In a three-stage planetary gear the planets run on loose needle rollers, round plain pins that end flush. Something has to keep planets and needles from wandering off the pins. One such piece per stage, 36 a year, the same for all stages if possible.

Seen from the gear's axis, the pins sit on a radius of 20 mm in the slow stage and 19.2 mm in the fast ones. The needles fill bores of 11 and 8 mm. The ring gear's tooth tips leave a 58.6 mm opening. The sun in the middle is up to 21.6 mm across its tips. Between the pins' ends and the next carrier there is 0.45 mm of room. Thrust is slight, but the faces slide on each other in grease, fast.

With 0.45 mm of room, the answer is a loose flat ring, 0.3 mm thick, which keeps 0.15 mm of play. Spring steel strip comes hard and flat at that gauge. Softer sheet would wear under the planets' faces and bend when handled. The laser cuts it from strip that is already hardened, so no heat treatment can warp it.

The outside is 58.2 mm. The ring gear's tooth tips centre it with 0.2 mm to spare all round, so it needs no fastening.

The hole is 23.6 mm, 1 mm clear of the largest sun all round. That leaves a band from 11.8 to 29.1 mm radius. The needles lie between 14.5 and 25.5 mm in the slow stage and between 15.2 and 23.2 mm in the fast ones, so one disc covers them all.

The model, in CadQuery:

```python
"""Large thrust disc. Keeps a stage's planets and needles on their pins. The ring gear's tips centre it."""

import math
import cadquery as cq

MODULE, PRESSURE_ANGLE = 0.8, 20
TRAINS = {  # teeth of the ring, and of sun and planet in the output stage
    "Large": dict(ring=75, output=(25, 25)),
    "Small": dict(ring=60, output=(20, 20)),
}
DISC_T, DISC_PLAY = 0.3, 0.2  # a loose thrust disc lies on each stage's pins


def sin(degrees):
    return math.sin(math.radians(degrees))


def cos(degrees):
    return math.cos(math.radians(degrees))


def tip_d(teeth, shift=0):
    return MODULE * (teeth + 2 + 2 * shift)


def form_d(teeth, shift=0):
    """Where the flanks begin; the tips of a ring gear lie there too."""
    return MODULE * math.hypot(teeth * cos(PRESSURE_ANGLE), teeth * sin(PRESSURE_ANGLE) - 2 * (1 - shift) / sin(PRESSURE_ANGLE))


train = "Large"
sun, planet = TRAINS[train]["output"]

disc = (
    cq.Workplane("XY")
    .circle(form_d(TRAINS[train]["ring"]) / 2 - DISC_PLAY)
    .circle((tip_d(sun) + 2) / 2)
    .extrude(DISC_T)
)

result = disc
```
